- The fixed core of a drone's outrunner motor. Datum: the mounting face, heights upward.
- Four M4 screws come up from below at (±15, ±15), reaching 5.5 mm above the face.
- Holds a stator stack with a 36 mm bore, from 6.5 to 22.5 mm high. Its windings start 34 mm from the axis and hang 3 mm below it.
- Holds two 6001 bearings (28 x 12 x 8 mm): the lower one's underside at 2 mm, the upper one's top at 22.5 mm. A 4.3 mm distance ring lies between the inner rings, and a spring pushes the upper inner ring down with 65 N.
- The propeller pulls the shaft up with 160 N, through a circlip under the lower bearing. Motor torque peaks at 8 N m.
- Heat from the windings must get out through it.
- 8,000 a year.

Everything here is round and concentric, so it is turned from aluminium bar, which also leads the stator's heat down to the mount.

Between the bearings stands a land of 25 mm bore and 4.5 mm height. The lower outer ring pushes up against it, so the land takes the 160 N of thrust. It is 0.2 mm taller than the distance ring, so the spring's preload passes through the balls and isn't lost in a solid stack.

The seats are 27.99 mm, a light press on the outer rings. The stator sits on a 35.96 mm spigot with adhesive. Peak torque shears that bond with 8 / 0.018 = 444 N over 1,810 mm², or 0.25 MPa.

A 52 mm flange, 6.5 mm thick, supports the stack and gives the M4 threads their depth. It ends 26 mm from the axis, clear of the windings.

The part in build123d (millimetres):

```python
"""Stator hub. The mounting face, from which the brief counts its heights, lies at Z = 44.5 here (HUB_Z)."""

from functools import cache
from build123d import *

SEAT_Z = 43
GUARD_T = 1.5
STATOR_BORE = 36
STATOR_FROM = 51
STATOR_TO = 67
HUB_Z = SEAT_Z + GUARD_T
MOTOR_SCREWS = [(x, y) for x in (-15, 15) for y in (-15, 15)]
BEARING_D = 28
BEARING_W = 8
BEARING_Z = (46.5, 59)
BEARING_SEAT = BEARING_D - 0.01
CUT = Mode.SUBTRACT
Z = Vector(0, 0, 1)


def outline(points, plane=Plane.XY):
    with BuildSketch(plane) as s:
        Polygon(*[p[:2] for p in points], align=None)
        for x, y, r in (p for p in points if len(p) > 2 and p[2]):
            fillet(s.vertices().sort_by_distance((x, y, 0))[0], r)
    return s.sketch


def turned(profile, plane=Plane.XY, mode=Mode.ADD):
    """The profile (radius, height, corner radius) revolved about the plane's normal."""
    revolve(outline(profile, Plane(plane.origin, plane.x_dir, -plane.y_dir)), Axis(plane.origin, plane.z_dir), mode=mode)


def hole(at, way, d, depth, tap=False):
    return {"at": Vector(at), "way": Vector(way), "d": d, "depth": depth, "tap": tap}


def drill(holes):
    add([Solid.make_cylinder(h["d"] / 2, h["depth"], Plane(h["at"], z_dir=h["way"])) for h in holes], mode=CUT)
    for h in (h for h in holes if "point" in h):
        add(Solid.make_cone(h["d"] / 2, 0, h["point"], Plane(h["at"] + h["way"] * h["depth"], z_dir=h["way"])), mode=CUT)


HUB_FLANGE_D, HUB_LAND_D = 52, 25
STATOR_HUB_HOLES = [hole((x, y, HUB_Z), Z, 4, STATOR_FROM - HUB_Z, True) for x, y in MOTOR_SCREWS]


@cache
def make_stator_hub():
    seat, land, r = BEARING_SEAT / 2, HUB_LAND_D / 2, STATOR_BORE / 2 - 0.02
    low, high = BEARING_Z[0] + BEARING_W, BEARING_Z[1]
    with BuildPart() as p:
        turned([(seat + 0.5, HUB_Z), (HUB_FLANGE_D / 2, HUB_Z), (HUB_FLANGE_D / 2, STATOR_FROM), (r, STATOR_FROM), (r, STATOR_TO - 0.5), (r - 0.5, STATOR_TO), (seat + 0.5, STATOR_TO),
                (seat, STATOR_TO - 0.5), (seat, high), (land, high), (land, low), (seat, low), (seat, HUB_Z + 0.5)])
        drill(STATOR_HUB_HOLES)
    return p.part


result = make_stator_hub()
```
